A 940 nm distance sensor looks out through an opening in the robot's white forehead. Design what closes that opening.

Measure from the opening's centre, and forward from a plane 3.1 mm in front of the sensor board; the back of your part lies in that plane. At its inner end the opening is 7 mm wide and 10 mm high, and it widens slightly toward the front. The forehead's surface is 4.3 mm forward at the centre and slopes: 2.3 mm at the lower edge, 6.1 mm at the upper. It also curves across the opening: seen from the front, it is 2.5, 4.6 and 6.5 mm forward at the left side (bottom, middle and top), and 2.2, 4.0 and 5.9 mm at the right.

Beside the opening the housing offers a ledge 1.7 mm wide on each side, 1 mm forward, from the centre's height to 4.1 mm above. A rubber gasket presses from behind, centred 0.7 mm up. A light pipe's nose, 3.4 × 1.2 mm, must pass through 3.15 mm below the centre.

From the front the opening's white side walls should look dark. Nothing may stand out of the forehead. 20,000 a year.

The pane must look black and still pass 940 nm, so it is moulded in infrared-passing polycarbonate, 1 mm thick.

From the pane a cheek about 1 mm thick runs forward along each side of the opening to hide its white walls. The front follows the forehead, 0.2 mm below it along both sides of the opening. This makes the window, pane included, 2.3 mm deep at the bottom and 6.2 mm at the top on the left, and 2.1 and 5.7 mm on the right. A flat front, 0.2 mm below the forehead at the right side, would end up to 0.8 mm below it on the left, where the forehead curves forward, and leave a strip of white wall bare. The body is 6.8 × 9.8 mm, leaving 0.1 mm all round.

Two ears widen the pane to 9.6 mm over a height of 4 mm. They rest on the housing's ledges, and the gasket's pressure holds them there, so the window needs no hook or glue. A slot of 3.6 × 1.4 mm lets the light pipe through.

Nothing is undercut between back and front, so the mould needs no slide. It parts at the back face, and the gate sits on an ear, away from the optical path.

The part in build123d (millimetres):

```python
"""Sensor window. A pane of infrared-passing plastic with a cheek on each side of the opening in the forehead; it is drawn from its back, toward the front."""

from build123d import *

DRAFT = 0.7
EYE_Z = 37.6
EYE_W = 7
EYE_H = 10
FOREHEAD = [(-EYE_H / 2, 2.5, 2.2), (0, 4.6, 4), (EYE_H / 2, 6.5, 5.9)]  # each is y, and how far forward the surface lies at the opening's left and right side
WINDOW_T, WINDOW_SINK, WINDOW_PLAY, EAR_W, EAR_H, EAR_Z = 1, 0.2, 0.1, 1.3, 4, 39.5
PIPE_NOSE = (3.4, 1.2)
PIPE_Z = 34.45
UP = (Align.CENTER, Align.CENTER, Align.MIN)

with BuildPart() as window:
    with BuildSketch():
        RectangleRounded(EYE_W - 2 * WINDOW_PLAY, EYE_H - 2 * WINDOW_PLAY, 0.6)
    extrude(amount=7, taper=DRAFT)
    with BuildSketch(Plane.XY.offset(7)):
        Rectangle(EYE_W - 2 * WINDOW_T - 0.4, EYE_H + 1)
    extrude(amount=WINDOW_T - 7, taper=DRAFT, mode=Mode.SUBTRACT)
    for y, left, right in FOREHEAD:  # the front follows the forehead, just below it
        with BuildSketch(Plane.XZ.offset(-y)):
            Polygon((-EYE_W / 2, -1), (EYE_W / 2, -1), (EYE_W / 2, right - WINDOW_SINK), (-EYE_W / 2, left - WINDOW_SINK), align=None)
    loft(ruled=True, mode=Mode.INTERSECT)
    with Locations((0, EAR_Z - EYE_Z)):  # ears, which the sensor's gasket presses on the bezel
        Box(EYE_W + 2 * EAR_W, EAR_H, WINDOW_T, align=UP)
    with Locations((0, PIPE_Z - EYE_Z)):
        Box(*(size + 2 * WINDOW_PLAY for size in PIPE_NOSE), WINDOW_T + 0.2, align=UP, mode=Mode.SUBTRACT)

result = window.part
```
